A robot's ladle hangs on an aluminium tube, 100 mm outside with a 5 mm wall, and this piece joins either end of the tube to a neck. The neck has a 140 mm face with a spigot 90 mm in diameter and 3 mm high, six M8 threads on a 122 mm circle, and in its middle a 47 mm bearing that must be kept from sliding out, while a 28 mm shaft turns through the joint. It carries about 20 kg and 120 N m of bending when the arm swings; the lower end comes within about 150 mm of molten aluminium, and 400 pieces are needed a year.

The tube is aluminium, so I weld a flange of the same kind, 6061, to it. It is turned from hollow bar.

The plate is 140 mm across and 10 mm thick, with six 9 mm holes. Bending puts 4 × 120 / (6 × 0.122) = 660 N on the most loaded M8, which is little.

A 106 mm collar behind it takes the tube in a socket 16 mm deep, bored 100.3 mm so that the tube slips in for welding.

The front has a recess of 90 by 3.1 mm. The spigot centres it, and the extra 0.1 mm lets the outer faces meet first. Inside, the bore narrows to 42 mm: it clears the 28 mm shaft by 7 mm and leaves a 2.5 mm ledge over the 47 mm bearing.

Welding would pull the faces out of line, so the blank carries stock. Both ends are faced, recessed and drilled together on the finished tube.

The model, in CadQuery:

```python
"""Tube flange."""

import cadquery as cq

CLEAR = {8: 9}
LEAD_IN = 0.5
TUBE_D = 100
TUBE_FLANGE_D = 140
TUBE_SOCKET = 12

flange_r = TUBE_FLANGE_D / 2
collar_r = 106 / 2
recess_r = 90 / 2
bore_r = 42 / 2
socket_r = (TUBE_D + 0.3) / 2

# Half section (radius, z), with a lead-in on every square outside edge
profile = [
    (flange_r - LEAD_IN, 0),
    (flange_r, LEAD_IN),
    (flange_r, 10 - LEAD_IN),
    (flange_r - LEAD_IN, 10),
    (collar_r, 10),
    (collar_r, 28 - LEAD_IN),
    (collar_r - LEAD_IN, 28),
    (socket_r + LEAD_IN, 28),
    (socket_r, 28 - LEAD_IN),
    (socket_r, TUBE_SOCKET),
    (bore_r + LEAD_IN, TUBE_SOCKET),
    (bore_r, TUBE_SOCKET - LEAD_IN),
    (bore_r, 3.1 + LEAD_IN),
    (bore_r + LEAD_IN, 3.1),
    (recess_r, 3.1),
    (recess_r, LEAD_IN),
    (recess_r + LEAD_IN, 0),
]

flange = cq.Workplane("XZ").polyline(profile).close().revolve(360, (0, 0, 0), (0, 1, 0))

screw_holes = (
    cq.Workplane("XY")
    .polarArray(122 / 2, 30, 360, 6)
    .circle(CLEAR[8] / 2)
    .extrude(10)
)

result = flange.cut(screw_holes)
```
